- Covers live terminals on top of a servo motor and anchors the power lead against a 50 N pull.
- Datum: the housing's flat top, at the frame's rear end; distances forwards and up. The flat is 28 wide, its edges rounded by 1.2, and runs on over a bracket to −3.5.
- A board tab 10 wide stands at 5.3 to 6.3, 5.3 high. An earth tag sits at 3.9, 8.8 to one side, 4.4 high.
- M2.5 threads at 11.3, ±8.2 across; washers Ø5.
- The lead, Ø7.6, leaves forwards, its centre 6.2 up. A rubber seal, 1.3 thick, lies under the part, works at 1.0 and closes round the lead in an arch 10.8 wide, 3.6 long. Under the lead it runs on 4 behind the arch, as a bed 5.6 wide.
- Behind, a cover starts at −3.5, and its cable clamp overhangs to −2.5 at 6.7 high, falling back to −4 at 4.6 high.
- Height limit 17, width limit 42.
- IP65, 97 °C, 50,000 a year.

Live terminals at 97 °C call for a flame-retardant insulator, so I mould the hood in PBT-GF30 V0, with front and side walls of 1.6 mm. All its room opens downwards, so the mould parts at the foot without slides.

It is 26.6 mm wide, 25.7 mm long and 12 mm high, so its top stands 13 mm over the housing. The back slopes down to 3.8 mm, to pass under the cable clamp.

Two side pockets sink the screws to a floor 3.2 mm thick. Below them, stops 4.6 mm across stand 1 mm out of the foot. They meet the housing and limit the seal's squeeze however hard the screws are turned.

The lead enters an 8.6 mm mouth. Behind it an arched saddle, 10.2 mm wide, presses the seal by 0.3 mm a side. Two ribs with a 6.6 mm opening then bite 0.5 mm a side into the jacket and take the pull. Their resistance is to be tested.

CAD program (CadQuery, mm):

```python
"""Cable hood: x across, y backwards from its front face, z up from its foot. The brief's datum lies at y = 22.7, z = -1."""

import math
import cadquery as cq

MOULD_DRAFT, SHUT_OFF_DRAFT = 1, 4
SEAL_T, SEAL_SQUEEZE = 1.3, 0.3
SEAL_GAP = SEAL_T - SEAL_SQUEEZE
HOOD_L = 25.7
HOOD_H = 12
HOOD_W, HOOD_TOP_W, HOOD_SKIRT = 26.6, 20.4, 1.5
HOOD_TOP_L, HOOD_REAR_H = 17.7, 3.8
HOOD_EDGE = 0.6
HOOD_WALL = 1.6
HOOD_REAR_WALL = 4.2
HOOD_SCREW_X, HOOD_SCREW_Y = 8.2, 11.4
POCKET_W, POCKET_FLOOR = 5.4, 3.2
POCKET_WALL = 1.1
POWER_LEAD_Z = 5.2
MOUTH_W = 8.6
STOP_D = 4.6
GROMMET_W = 10.8
GROMMET_L = 3.6
JAW_W, JAW_T, JAW_PITCH, JAW_FLARE = 6.6, 1.2, 2.5, 6  # two ribs of the hood bite 0.5 a side into the jacket
JAW_Y = HOOD_WALL + GROMMET_L + SEAL_SQUEEZE
JAW_END = JAW_Y + JAW_PITCH + JAW_T
CLEAR = {2: 2.3, 2.2: 2.5, 2.5: 2.8}  # clearance holes by thread


def tan(angle):
    return math.tan(math.radians(angle))


HOOD_SCREWS = [(side * HOOD_SCREW_X, HOOD_SCREW_Y) for side in (-1, 1)]


def hood_body(wall=0, rear=0):
    """The hood's outer shape, or the room that leaves these walls."""
    foot, top, high, lean = HOOD_W / 2 - wall, HOOD_TOP_W / 2 - wall * 0.8, HOOD_H - wall, tan(MOULD_DRAFT)
    knee = HOOD_REAR_H + rear - wall * 1.4
    front = (
        cq.Workplane("XZ")
        .polyline([(-foot, 0), (foot, 0), (foot - HOOD_SKIRT * lean, HOOD_SKIRT), (top, high), (-top, high), (HOOD_SKIRT * lean - foot, HOOD_SKIRT)])
        .close()
        .extrude(-HOOD_L)
    )
    side = (
        cq.Workplane("YZ")
        .polyline([(wall, 0), (HOOD_L - rear, 0), (HOOD_L - rear - knee * lean, knee), (HOOD_TOP_L - wall * 0.4, high), (wall + high * lean, high)])
        .close()
        .extrude(HOOD_W, both=True)
    )
    return front.intersect(side)


def pockets(width, floor):
    """The two screw pockets, open to the hood's sides, narrowing from the hood's top down to their floor."""
    return (
        cq.Workplane("YX", origin=(0, 0, HOOD_H))
        .pushPoints([(y, x * 1.5) for x, y in HOOD_SCREWS])
        .slot2D(HOOD_SCREW_X + width, width, 90)
        .extrude(HOOD_H - floor, taper=MOULD_DRAFT)
    )


def arch(width, y0, y1, draft=MOULD_DRAFT):
    """A round-topped block about the power lead, standing on the hood's foot."""
    flare = POWER_LEAD_Z * tan(draft)
    return (
        cq.Workplane("XZ", origin=(0, y0, 0))
        .moveTo(-width / 2, POWER_LEAD_Z)
        .lineTo(-width / 2 - flare, 0)
        .lineTo(width / 2 + flare, 0)
        .lineTo(width / 2, POWER_LEAD_Z)
        .threePointArc((0, POWER_LEAD_Z + width / 2 * (1 - tan(draft))), (-width / 2, POWER_LEAD_Z))
        .close()
        .extrude(y0 - y1)
    )


def hood_room():
    """The room under the hood: a saddle for the grommet, two jaws that anchor the lead, and a way between the screw pockets to the terminals."""
    saddle = GROMMET_W - 2 * SEAL_SQUEEZE
    cheeks = (
        cq.Workplane("YX", origin=(0, 0, HOOD_H))
        .rect(2 * JAW_END, saddle + 2 * HOOD_WALL)
        .extrude(HOOD_H, taper=MOULD_DRAFT)
    )
    span = (
        cq.Workplane("XY", origin=(0, HOOD_WALL + GROMMET_L / 2, 0))
        .rect(HOOD_W, GROMMET_L + 2 * SEAL_SQUEEZE)
        .extrude(HOOD_H, taper=MOULD_DRAFT)
    )
    gap = (
        cq.Workplane("XY", origin=(0, (JAW_Y + JAW_END) / 2, 0))
        .rect(HOOD_W, JAW_PITCH - JAW_T + 0.2)
        .extrude(HOOD_H, taper=MOULD_DRAFT)
    )
    return (
        hood_body(HOOD_WALL, HOOD_REAR_WALL)
        .cut(pockets(POCKET_W + 2 * POCKET_WALL, 0))
        .cut(cheeks)
        .union(arch(saddle, 0, HOOD_L).intersect(span))
        .union(arch(MOUTH_W, -1, HOOD_WALL, SHUT_OFF_DRAFT))
        .union(arch(JAW_W, HOOD_WALL, JAW_END + 0.1, JAW_FLARE))
        .union(arch(MOUTH_W, 0, HOOD_L).intersect(gap))  # between the jaws the jacket swells again
    )


# stops that limit the seal's squeeze
stops = (
    cq.Workplane("YX")
    .pushPoints([(y, x) for x, y in HOOD_SCREWS])
    .circle(STOP_D / 2)
    .extrude(SEAL_GAP, taper=MOULD_DRAFT)
)
screw_holes = (
    cq.Workplane("XY", origin=(0, 0, POCKET_FLOOR))
    .pushPoints(HOOD_SCREWS)
    .circle(CLEAR[2.5] / 2)
    .extrude(-(POCKET_FLOOR + SEAL_GAP))
)

hood = (
    hood_body()
    .edges()
    .filter(lambda e: e.BoundingBox().zmax > HOOD_SKIRT + 0.01 or e.BoundingBox().zlen > 0.01)
    .fillet(HOOD_EDGE)
    .cut(pockets(POCKET_W + 2 * (HOOD_H - POCKET_FLOOR) * tan(MOULD_DRAFT), POCKET_FLOOR))
    .cut(hood_room())
    .union(stops)
    .cut(screw_holes)
)

result = hood
```
